Design the support that holds a small reducer above a gear wheel, on the carriage of a palletizer. Datum: the reducer's axis; the wheel's axis lies at (0, −90).

- Reducer: pilot Ø50, 18 long, pointing down; four M5 threads on a 70 circle at 45 degrees. Its pinion meshes with the wheel below.
- Four pillars for M6 screws at x ±55, y −15 and +25.
- The wheel's upper face lies 11 below the support's underside, and nothing may touch it.
- An M12 × 1 proximity switch looks straight down at the wheel at (−44, −52), and must be adjustable in height.
- Peak tooth force 2,960 N, sideways.
- Moving part, so weight counts. 60 a year.

The tooth force pushes sideways, nearly in the plane of a flat plate, where even thin aluminium is stiff. I choose 10 mm 6061, 134 × 104. The reducer's pilot then reaches 8 mm below the plate and stays 3 mm off the wheel, and the M5 heads underneath have 6 mm left.

The plate is laser-cut, then bored and drilled on the mill, because the Ø50 seat must fit the pilot closely. The outline isn't centred on the reducer: it reaches 62 mm toward the wheel and 42 the other way, so that it takes in the switch without a separate bracket. The switch screws into an M12 × 1 thread through the full 10 mm, which gives ten turns and fine height adjustment against a lock nut. Pillar holes are 6.6, and their play lets the gears be set in mesh before the screws are tightened; reducer holes are 5.5. Anodising finishes it.

The model, in CadQuery:

```python
"""Bridge."""

import math

import cadquery as cq

SIDES = (-1, 1)


def grid(across, along, at=(0, 0)):
    """The four corners of a hole pattern."""
    return [(at[0] + i * across / 2, at[1] + k * along / 2) for i in SIDES for k in SIDES]


def ring(circle, count, start=0, at=(0, 0)):
    """Points on a bolt circle."""
    turns = [math.radians(start + 360 * k / count) for k in range(count)]
    return [(at[0] + circle / 2 * math.cos(t), at[1] + circle / 2 * math.sin(t)) for t in turns]


CLEAR = {4: 4.5, 5: 5.5, 6: 6.6, 8: 9, 10: 11, 12: 13.5, 16: 17.5}
LEAD_IN = 0.5
REDUCER_PILOT = 50
REDUCER_CIRCLE = 70
REDUCER_SCREW = 5
SWITCH_D = 12
MODULE = 1.5
WHEEL_TEETH = 96
PINION_TEETH = 24
GEAR_CENTRES = MODULE * (WHEEL_TEETH + PINION_TEETH) / 2
BRIDGE = (134, 104, 10)
STANDOFFS = grid(110, 40, (0, 5))
BRIDGE_Y = -10
HOME_AT = (-44, 38)


def make_bridge():
    return (
        cq.Workplane("XY")
        .box(*BRIDGE, centered=(True, True, False))
        .translate((0, BRIDGE_Y, 0))
        .edges("|Z")
        .fillet(8)
        .faces(">Z")
        .workplane(origin=(0, 0, 0))
        .cskHole(REDUCER_PILOT, REDUCER_PILOT + 2 * LEAD_IN, 90)
        .pushPoints(ring(REDUCER_CIRCLE, 4, 45))
        .hole(CLEAR[REDUCER_SCREW])
        .pushPoints(STANDOFFS)
        .hole(CLEAR[6])
        .pushPoints([(HOME_AT[0], HOME_AT[1] - GEAR_CENTRES)])
        .hole(SWITCH_D)
    )


result = make_bridge()
```
